On a quadcopter, each motor stands on the end of an arm, where two frame bars also end. This part goes between arm and motor and must hold the bars down.
- Arm end: flat, round, 28 mm across, centred on the motor's axis.
- Motor foot: 25 mm across, four M3 screws on a 19 mm circle, at 45 degrees to the arm. The screws come up through the arm.
- A 7 mm washer and a screw head hang 2 mm below the motor foot, on its axis, and turn.
- Bar ends: two square-ended tongues, 3 mm thick and 4.4 mm high, lie on the arm. Each runs inboard at 45 degrees to the arm, one to each side. Its middle plane passes 6.5 mm outboard of the motor's axis, and it stops 4 mm short of the point abeam of that axis.
- Loads: 27 N of thrust, 0.38 N m, and landing shocks in the bars.
- 600 a year.

The four motor screws already pull everything together here, so I let them clamp the bars too. The part is a disc 30 mm across and 6 mm thick with two grooves in its underside.

Each groove is 3.2 mm wide for the 3 mm tongue, and 4.36 mm deep for its 4.4 mm height. The disc therefore meets the tongues 0.04 mm before it meets the arm, and the screws take up the rattle. That needs groove depth and tongue height each held to ±0.015 mm, which leaves at least 0.01 mm of pinch. At ±0.05 mm each, the worst pair would have a gap of 0.06 mm, and the bars would be loose. About 1.6 mm of metal remains above the grooves. They have round ends, as a cutter leaves them, so they run 1.7 mm past the tongues' square ends.

The middle hole is 8.5 mm, which clears the turning 7 mm washer. Four 3.2 mm holes pass the motor screws.

The material is 7075-T6 plate, since landing shocks press on narrow groove floors. It is faced and routed with the grooves up, so both grooves and the outline come from one side.

CAD program (CadQuery, mm):

```python
"""Motor seat. Lies on the arm's end and clamps the tongues of the two frame bars."""

import cadquery as cq

M3_CLEAR = 3.2
TAB_PLAY = 0.2
PLATE = 3
ARM_T = 6
SEAT_D, SEAT_HOLE = 30, 8.5
MOTOR_PCD = 19  # four M3 on a 19 mm circle, the usual foot of this motor size
BAR_OFFSET = 6.5  # from the motor's axis out to the bar's middle plane
TONGUE_H = 4.4
HOOK_TO = 4  # from the motor's axis, along the bar, to the tongue's end
TONGUE_PINCH = 0.04  # the seat's groove is so much shallower than the tongue, so that the motor screws clamp it


def span(ends):
    """Middle and length of a (from, to) pair."""
    return (ends[0] + ends[1]) / 2, ends[1] - ends[0]


SEAT_GROOVE = (HOOK_TO - 1.7, SEAT_D / 2 + 3)

seat = (
    cq.Workplane("XY")
    .circle(SEAT_D / 2)
    .circle(SEAT_HOLE / 2)
    .polarArray(MOTOR_PCD / 2, 45, 360, 4)
    .circle(M3_CLEAR / 2)
    .extrude(ARM_T)
)

middle, length = span(SEAT_GROOVE)
for s in (1, -1):
    groove = (
        cq.Workplane("XY")
        .center(-middle, -s * BAR_OFFSET)
        .slot2D(length, PLATE + TAB_PLAY)
        .extrude(TONGUE_H - TONGUE_PINCH)
        .rotate((0, 0, 0), (0, 0, 1), 45 * s)
    )
    seat = seat.cut(groove)

result = seat
```
